Twenty-eight tape feeders clip onto this plate, which docks in a chip mounter and sets every pick position. Datum: centre x (positive to the right, seen from the front), rear face y (positive forwards), underside z.
- Feeders, 1.3 kg each, 12 mm pitch: seat at z 22; 4 mm key, 4.5 deep, from the front to y 40; 4 mm pin at z 45, entering a face at y 15; latch hooks round the front edge at y 335 into y 321 to 327 from below.
- Dock guides: 372.2 mm apart, carrying 11 mm of each edge from the rear to y 240. Lips 22.1 mm above these ledges reach in to x ±170, from the rear to y 92. Lock pin 8 mm at x 178.5, y 35.
- Trolley: M6 shoulder screws from below at x ±144, y 197 and 290.
- Contact strip: M3 from behind at x 0, ±156, z 31; leads pass down at x ±90, y 20.
- Below: plug, M4 at x ±48, y 29; circuit board, M3 at x ±65, y 73 and 153.
- 300 a year.

Slot and pin hole together place each feeder, so both should be cut in one clamping. The plate and its rear wall are therefore one piece, milled from thick 6061 plate. Much of it becomes chips, but a separate wall would add a joint right between the two locating features.

The base is 372 x 335 x 22 mm. The slots are 4 mm wide and 5 deep, which leaves 17 mm, or 14 mm where they cross the latch groove. Even taking 17 mm throughout, and only the 240 mm of depth that the guides carry, feeders and plate (440 N) bend it by 5 x 440 x 372³ / (384 x 69,000 x 98,000) = 0.04 mm between the guides, and the wall stiffens it further.

The wall is 15 mm thick and rises to z 62, well above the pins. One groove, 6 mm wide and 3 deep, runs across the underside for all the latches. The rear corners taper by 3 mm over 12 mm to find the guides. Aluminium keeps the plate to about 7.4 kg.

The part in CadQuery (millimetres):

```python
"""Bank. Each feeder has a slot, a pin hole, and the latch groove below.

Drawn about its own middle in x, but at its depth and height in the machine: y runs rearwards, with the rear face at y 465, and the underside is at z 750.
"""

import cadquery as cq


def pair(half, middle=0):
    return (middle - half, middle + half)


def grid(xs, ys):
    return [(x, y) for x in xs for y in ys]


def mid(span):
    return (span[0] + span[1]) / 2


PITCH = {3: 0.5, 4: 0.7, 6: 1}
CLEAR = {3: 3.4}

BANK_HALF = 186
BANK_Y = (130, 465)
BANK_Z = (750, 772)
GUIDE_Y = (210, 650)
LOCK_X = 178.5
LOCK_PIN_D = 8
DOCK_PLUG_Y = (422, 450)
IO_BOARD = (140, 90)
IO_BOARD_Y = 352
FEEDER_PITCH = 12
FEEDER_COUNT = 28
BEARER_YS = (175, 268)
BANK_WALL, BANK_SLOT, BANK_SLOT_END, BANK_PIN_Z, BANK_PIN_D, BANK_CATCH, CATCH_DEPTH = (168.5, 15, 812), (4, 5), 430, 795, 4, (138, 144), 3  # wall: half, thick, top
WALL_FACE = BANK_Y[1] - BANK_WALL[1]
FEEDER_SOCKET_Y = (WALL_FACE - 10, WALL_FACE)
FEEDER_SOCKET_Z = (BANK_Z[1] + 2, 788)
BANK_LEADS = grid(pair(90), [mid(FEEDER_SOCKET_Y)])
BANK_SCREWS = grid(pair(12 * FEEDER_PITCH), BEARER_YS)
DOCK_PLUG_SCREWS = grid(pair(48), [mid(DOCK_PLUG_Y)])
BOARD_SCREWS = grid(pair(IO_BOARD[0] / 2 - 5), pair(IO_BOARD[1] / 2 - 5, IO_BOARD_Y))

(front, back), (foot, top), (wide, deep) = BANK_Y, BANK_Z, BANK_SLOT


def tapped(size, length, points):
    """Blind threads from the underside, with two pitches to spare and two of core hole."""
    pitch = PITCH[size]
    end = length + 2 * pitch
    underside = cq.Workplane("XY", origin=(0, 0, foot)).pushPoints(points)
    thread = underside.circle(size / 2).extrude(end)
    core = (
        cq.Workplane("XY", origin=(0, 0, foot))
        .pushPoints(points)
        .circle((size - pitch) / 2)
        .extrude(end + 2 * pitch)
    )
    return thread.union(core)


plate = (
    cq.Workplane("XY", origin=(0, 0, foot))
    .polyline([
        (-BANK_HALF, front),
        (BANK_HALF, front),
        (BANK_HALF, back - 12),
        (BANK_HALF - 3, back),
        (3 - BANK_HALF, back),
        (-BANK_HALF, back - 12),
    ])
    .close()
    .extrude(top - foot)
)
wall = (
    cq.Workplane("XY", origin=(0, mid((WALL_FACE, back)), top))
    .box(2 * BANK_WALL[0], BANK_WALL[1], BANK_WALL[2] - top, centered=(True, True, False))
)
slots = (
    cq.Workplane("XY", origin=(0, (front - 10 + BANK_SLOT_END) / 2, top))
    .rarray(FEEDER_PITCH, 1, FEEDER_COUNT, 1)
    .slot2D(BANK_SLOT_END - front + 10, wide, 90)
    .extrude(-deep)
)
catch = (
    cq.Workplane("XY", origin=(0, mid(BANK_CATCH), foot))
    .box(2 * BANK_HALF, BANK_CATCH[1] - BANK_CATCH[0], CATCH_DEPTH, centered=(True, True, False))
)
pin_holes = (
    cq.Workplane("XZ", origin=(0, back, BANK_PIN_Z))
    .rarray(FEEDER_PITCH, 1, FEEDER_COUNT, 1)
    .circle(BANK_PIN_D / 2)
    .extrude(BANK_WALL[1])
)
lock_hole = (
    cq.Workplane("XY", origin=(LOCK_X, mid(GUIDE_Y), foot))
    .circle(LOCK_PIN_D / 2)
    .extrude(top - foot)
)
lead_holes = (
    cq.Workplane("XY", origin=(0, 0, foot))
    .pushPoints(BANK_LEADS)
    .circle(8 / 2)
    .extrude(top - foot)
)
socket_holes = (
    cq.Workplane("XZ", origin=(0, back, mid(FEEDER_SOCKET_Z)))
    .rarray(13 * FEEDER_PITCH, 1, 3, 1)
    .circle(CLEAR[3] / 2)
    .extrude(BANK_WALL[1])
)

result = (
    plate.union(wall)
    .cut(slots)
    .cut(catch)
    .cut(pin_holes)
    .cut(lock_hole)
    .cut(lead_holes)
    .cut(socket_holes)
    .cut(tapped(6, 11, BANK_SCREWS))
    .cut(tapped(4, 8, DOCK_PLUG_SCREWS))
    .cut(tapped(3, 6, BOARD_SCREWS))
)
```
